The arch over the mower's left wheel is one of the highest points of the body. Branches scrape it, and it touches the ground when an owner lays the machine on its back to change blades. Design a pad to protect the unpainted ASA there; 20,000 a year.

Measured from the ground under the middle of the drive axle, with x to the left and y to the rear, the arch has a flat crest from x = 184 to 201 mm. The crest is about 290 high at y = -10, 301 at y = 58 and 292 at y = 87. It falls away steeply on both sides, about 50 degrees on the inner one. The mower may be 350 mm high at most.

The shell's mould is closed to changes, so no holes or pockets in it. Sun, rain and hose water are normal.

The shell offers no holes, so the pad is held by adhesive tape over its whole underside, and that underside must follow the arch exactly. Moulding gives this curved face at no extra work.

TPU takes scrapes and gives way under a blow, where hard ASA would scratch. The pad is 5.4 mm thick over 0.1 of tape, which brings the arch to about 307 mm, well under the limit.

Where it meets the arch, it is about 95 mm long and 27 wide. It spans the top from about y = -11 to 84, covers the flat crest and laps over the inner edge, where a hard corner would otherwise meet the ground. The sides lean inward by 7 degrees, so that the mould lets go easily. Rounded corners give a branch less to pull at, but sides this upright would still make a sharp-edged step over 5 mm high, where a branch can catch and peel the pad off. The front, rear and outer edges are therefore bevelled at 45 degrees, down to about 1.5 mm above the arch; a much thinner edge would tear. At the top, about 11 mm of the crest's width keeps the full thickness to rest on.

The model, in CadQuery:

```python
"""Left arch pad."""

import math
import cadquery as cq

Z = cq.Vector(0, 0, 1)
BOND = 0.1  # adhesive tape under trim
SHELL_ROWS = [
    [(0, -188, 92), (62, -187, 92), (76, -183, 92), (122, -180, 92), (146, -178, 92), (160, -176, 92), (174, -173, 92), (193, -167, 92), (217, -147, 92), (229, -132, 92)],
    [(0, -184, 140), (62, -183, 140), (76, -180, 134), (120, -177, 134), (143, -175, 134), (155, -174, 134), (167, -171, 134), (188, -165, 134), (214, -145, 134), (227, -129, 134)],
    [(0, -171, 163), (64, -170, 163), (80, -168, 163), (118, -165, 163), (140, -163, 163), (151, -162, 163), (161, -160, 163), (174, -157, 162), (210, -137, 160), (226, -126, 157)],
    [(0, -156, 172), (66, -155, 172), (90, -154, 172), (120, -151, 171), (146, -148, 172), (154, -149, 178), (163, -151, 181), (178, -151, 182), (208, -131, 180), (226, -120, 177)],
    [(0, -136, 176), (70, -135, 176), (98, -133, 176), (126, -130, 174), (153, -128, 175), (161, -130, 205), (171, -137, 214), (186, -139, 215), (210, -120, 204), (226, -109, 198)],
    [(0, -76, 240), (74, -72, 236), (100, -70, 226), (134, -76, 202), (156, -82, 188), (169, -98, 245), (182, -106, 256), (197, -110, 259), (214, -96, 239), (226, -87, 227)],
    [(0, 0, 262), (78, 0, 257), (100, 0, 250), (142, -6, 234), (161, -10, 224), (172, -10, 278), (184, -10, 291), (201, -10, 291), (219, -10, 258), (226, -10, 247)],
    [(0, 62, 276), (82, 62, 272), (100, 62, 265), (146, 58, 252), (163, 55, 245), (173, 55, 291), (184, 58, 305), (201, 58, 305), (219, 53, 273), (226, 50, 262)],
    [(0, 130, 288), (84, 130, 285), (97, 130, 276), (146, 130, 263), (163, 130, 255), (171, 130, 265), (181, 128, 274), (196, 124, 271), (213, 104, 226), (220, 97, 217)],
    [(0, 190, 293), (82, 190, 291), (92, 190, 281), (144, 190, 267), (162, 190, 258), (170, 190, 255), (179, 188, 253), (191, 180, 250), (207, 140, 214), (213, 128, 201)],
    [(0, 232, 294), (79, 232, 292), (88, 232, 283), (140, 230, 269), (158, 229, 261), (167, 229, 259), (175, 229, 259), (184, 234, 256), (191, 258, 240), (195, 265, 232)],
    [(0, 250, 294), (78, 250, 292), (87, 250, 283), (138, 248, 269), (156, 244, 259), (164, 242, 254), (171, 243, 250), (177, 248, 244), (184, 268, 222), (189, 278, 183)],
    [(0, 362, 294), (62, 360, 292), (71, 360, 284), (112, 356, 267), (130, 354, 256), (141, 353, 248), (151, 352, 239), (161, 351, 229), (181, 350, 203), (186, 350, 183)],
    [(0, 376, 284), (62, 376, 284), (73, 374, 281), (108, 385, 262), (125, 392, 250), (136, 396, 241), (146, 400, 232), (156, 403, 222), (175, 408, 201), (180, 410, 183)],
    [(0, 506, 203), (62, 506, 203), (80, 504, 203), (104, 501, 203), (118, 498, 203), (130, 494, 203), (141, 488, 203), (150, 480, 203), (161, 466, 199), (168, 464, 183)],
    [(0, 514, 191), (62, 514, 191), (80, 512, 191), (105, 509, 191), (120, 506, 191), (133, 502, 191), (145, 496, 191), (155, 488, 191), (163, 478, 188), (169, 475, 175)],
]
SHELL_ACROSS = (60, 7, 4, 30, 4, 4, 3, 5, 14, 0)
SHELL_ALONG = (0, 5, 6, 9, 12, 26, 40, 24, 34, 22, 5, 6, 5, 5, 5, 0)


def section(net, t):
    """The control points of the curve across a patch, at t from its first row (0) to its last (1)."""
    if len(net) == 2:
        return [a * (1 - t) + b * t for a, b in zip(*net)]
    return [a * (1 - t) ** 2 + b * (2 * t * (1 - t)) + c * t ** 2 for a, b, c in zip(*net)]


def ring(outer, inner, t):
    """The closed outline, at t, of a strip of patches and the strip under it."""
    top, bottom = [section(net, t) for net in outer], [section(net, t) for net in inner]
    return [
        *(cq.Edge.makeBezier(line) for line in top),
        cq.Edge.makeLine(top[-1][-1], bottom[-1][-1]),
        *(cq.Edge.makeBezier(line[::-1]) for line in bottom[::-1]),
        cq.Edge.makeLine(bottom[0][0], top[0][0]),
    ]


class Skin:
    """A styled surface: facets through rows of corner points, blended at every crease.
    across, along: how far the blend of each column and of each row reaches into its facets."""

    def __init__(self, rows, across, along):
        self.rows = [[cq.Vector(-x, y, z) for x, y, z in row[:0:-1]] + [cq.Vector(*p) for p in row] for row in rows]
        self.across = list(across[:0:-1]) + list(across)
        self.along = list(along)
        r = self.rows
        self.normals = {(i, j): (r[i + 1][j + 1] - r[i][j]).cross(r[i][j + 1] - r[i + 1][j]).normalized()
                        for i in range(len(r) - 1) for j in range(len(r[0]) - 1)}
        self.way = math.copysign(1, sum(-n.z for n in self.normals.values()))

    def inward(self, i, j):
        """The step of a corner point that sinks all its facets by one millimetre."""
        near = [self.normals[k] for k in ((i - 1, j - 1), (i - 1, j), (i, j - 1), (i, j)) if k in self.normals]
        step = cq.Vector()
        for _ in range(8):
            step = step + sum((n * (1 - n.dot(step)) for n in near), cq.Vector()) * (1 / len(near))
        return step * self.way

    @staticmethod
    def blends(lines, reach):
        """Weights on the corner points for each flat and each blend along these lines."""
        spans, last = [], {0: 1}
        for k in range(len(reach) - 1):
            length = sum((line[k + 1] - line[k]).Length for line in lines) / len(lines)
            a, b = reach[k] / length, reach[k + 1] / length
            flat = a + b < 0.85
            a, b = (a, b) if flat else (a / (a + b), b / (a + b))
            start, end = {k: 1 - a, k + 1: a}, {k: b, k + 1: 1 - b}
            if reach[k] > 0:
                spans.append([last, {k: 1}, start])
            if flat:
                spans.append([start, end])
            last = end
        return spans

    def patches(self, depth):
        """The control points of every flat and blend at a depth under the surface."""
        net = [[p + self.inward(i, j) * depth for j, p in enumerate(row)] for i, row in enumerate(self.rows)]
        us, vs = self.blends(self.rows, self.across), self.blends(list(zip(*self.rows)), self.along)

        def point(v, u):
            return sum((net[i][j] * (a * b) for i, a in v.items() for j, b in u.items()), cq.Vector())

        return {(i, j): [[point(v, u) for u in uu] for v in vv] for i, vv in enumerate(vs) for j, uu in enumerate(us)}

    def layer(self, top, bottom, near):
        """The solid between two depths under the surface, where it passes the shape near."""
        outer, inner = self.patches(top), self.patches(bottom)
        box = near.BoundingBox()
        low = (box.xmin - 7, box.ymin - 7, box.zmin - 7)
        high = (box.xmax + 7, box.ymax + 7, box.zmax + 7)
        found = [k for k, g in outer.items()
                 if all(min(c) < b and max(c) > a for c, a, b in zip(zip(*(p.toTuple() for line in g for p in line)), low, high))]
        (i0, j0), (i1, j1) = map(min, zip(*found)), map(max, zip(*found))
        faces = []
        for i in range(i0, i1 + 1):
            a = [outer[i, j] for j in range(j0, j1 + 1)]
            b = [inner[i, j] for j in range(j0, j1 + 1)]
            if len(a[0]) == 2:
                faces += [cq.Face.makeRuledSurface(e, f) for e, f in zip(ring(a, b, 0), ring(a, b, 1))]
            else:
                wires = [cq.Wire.assembleEdges(ring(a, b, k / 32)) for k in range(33)]
                faces += [f for f in cq.Solid.makeLoft(wires).Faces() if len(f.Edges()) <= 4]
        # the front and rear ends
        for i, t in ((i0, 0), (i1, 1)):
            for j in range(j0, j1 + 1):
                faces.append(cq.Face.makeRuledSurface(cq.Edge.makeBezier(section(outer[i, j], t)),
                                                      cq.Edge.makeBezier(section(inner[i, j], t))))
        return cq.Solid.makeSolid(cq.Shell.makeShell(faces))


SHELL = Skin(SHELL_ROWS, SHELL_ACROSS, SHELL_ALONG)

# The pad's bevelled edge, from the front of its inner lap round the outside to the rear, and its height above the arch
ARCH_EDGE = [(175.2, -9.9), (180.5, -11.2), (185.2, -10.9), (196.2, -10.9), (200.2, -9.3), (201.9, -5), (200.7, 32), (200.5, 45),
             (200.5, 56), (199.3, 67), (198.3, 78), (196.1, 82.6), (191, 84.5), (184, 84.4), (179.8, 84.7), (175.6, 83.5)]
EDGE_H = 1.5


def arch_bevels(near):
    """Cutters that lean inward by 45 degrees, each from the line between two neighbouring points of the edge."""
    skin = SHELL.layer(-EDGE_H, -BOND, near)
    spots = []
    for x, y in ARCH_EDGE:
        line = cq.Edge.makeLine(cq.Vector(x, y, 320), cq.Vector(x, y, 200))
        spots.append(cq.Vector(x, y, max(v.Z for v in line.intersect(skin).Vertices())))
    cutters = []
    for a, b in zip(spots, spots[1:]):
        out = (b - a).cross(Z).normalized()
        up = out.cross(b - a).normalized()
        cutters.append(cq.Workplane(cq.Plane(a, normal=(out + up).normalized())).rect(120, 120).extrude(20))
    return cutters


def make_left_arch_pad():
    outline = (
        cq.Sketch()
        .polygon([(204, -13), (204, 55), (200, 87), (172, 87), (172, -13), (204, -13)])
        .vertices("<X or <Y").fillet(8)
        .reset().vertices(cq.selectors.NearestToPointSelector((204, 55, 0))).fillet(40)
        .reset().vertices(cq.selectors.NearestToPointSelector((200, 87, 0))).fillet(10)
        .reset()
    )
    blank = cq.Workplane("XY", origin=(0, 0, 272)).placeSketch(outline).extrude(315 - 272, taper=7)
    layer = SHELL.layer(-5.5, -BOND, blank.val())
    pieces = blank.intersect(cq.Workplane(obj=layer), clean=False).solids().vals()
    pad = cq.Workplane(obj=max(pieces, key=lambda s: s.Volume()))
    # bevels, so that a branch slides over the pad
    for bevel in arch_bevels(blank.val()):
        pad = pad.cut(bevel, clean=False)
    return pad


result = make_left_arch_pad()
```
